In the friction brake of a tipping kettle's hinge, this part turns with the pin and presses a bronze washer, 24 mm across with a 12.2 bore, against the fixed support. On its other face lies the first of a stack of disc springs, 25 mm across, touching with its outer edge. The stack presses with 1,130 N. The pin is 11.95 mm in diameter here, with one flat 5.2 mm from its axis. The part must never slip round on the pin, or the brake would unwind the lock nut beyond the springs. Friction on the bronze is 0.15 greased and may reach 0.3 dry. The place is warm and greasy. Quantity: 1,200 a year.

The friction torque on this face is 0.15 × 1,130 N × 9.4 mm = 1.6 N m, and twice that if the grease is gone. A D-shaped hole takes it on the pin's flat, so no extra key is needed. The hole follows the pin with 0.1 mm of play: 12.2 mm across, with its flat 5.3 mm from the axis.

The flat's edge lies only about 3 mm from its middle, so 1.6 N m presses there with roughly 540 N, and the dry brake's 3.2 N m with roughly 1,080 N. That can bruise the edge and add a little play, but the 11.95 mm pin can't turn past a flat 5.3 mm from the axis. I therefore use 3 mm plate, which gives the flat some length and also keeps the face from dishing under the springs' outer edge.

The outside is 26 mm, so both the bronze washer and the 25 mm spring are backed to their rims.

In 304 stainless it is a plain laser-cut blank, tumbled so that no burr scores the bronze.

CAD program (FreeCAD, mm):

```python
"""Hinge washer. Turns with the pin, so that the brake can't unwind the nut."""

import math

import FreeCAD as App
import Part
from FreeCAD import Vector

T_PLATE = 3
TIP_D = 12
WASHER_FLAT = (5.2, 18)
KEY_PLAY = 0.1
FRICTION_D = 24


def keyed_hole(body, d, flat, depth):
    """Cuts a D-shaped hole for the hinge pin in the piece that is being built."""
    r = d / 2 + KEY_PLAY
    x = flat + KEY_PLAY
    y = math.sqrt(r**2 - x**2)
    arc = Part.Arc(Vector(x, y, 0), Vector(-r, 0, 0), Vector(x, -y, 0))
    chord = Part.LineSegment(Vector(x, -y, 0), Vector(x, y, 0))
    profile = Part.Wire([arc.toShape(), chord.toShape()])
    hole = Part.Face(profile).extrude(Vector(0, 0, depth))
    return body.cut(hole)


washer = Part.makeCylinder(FRICTION_D / 2 + 1, T_PLATE)
washer = keyed_hole(washer, TIP_D, WASHER_FLAT[0], T_PLATE)

result = washer
Part.show(result)
```
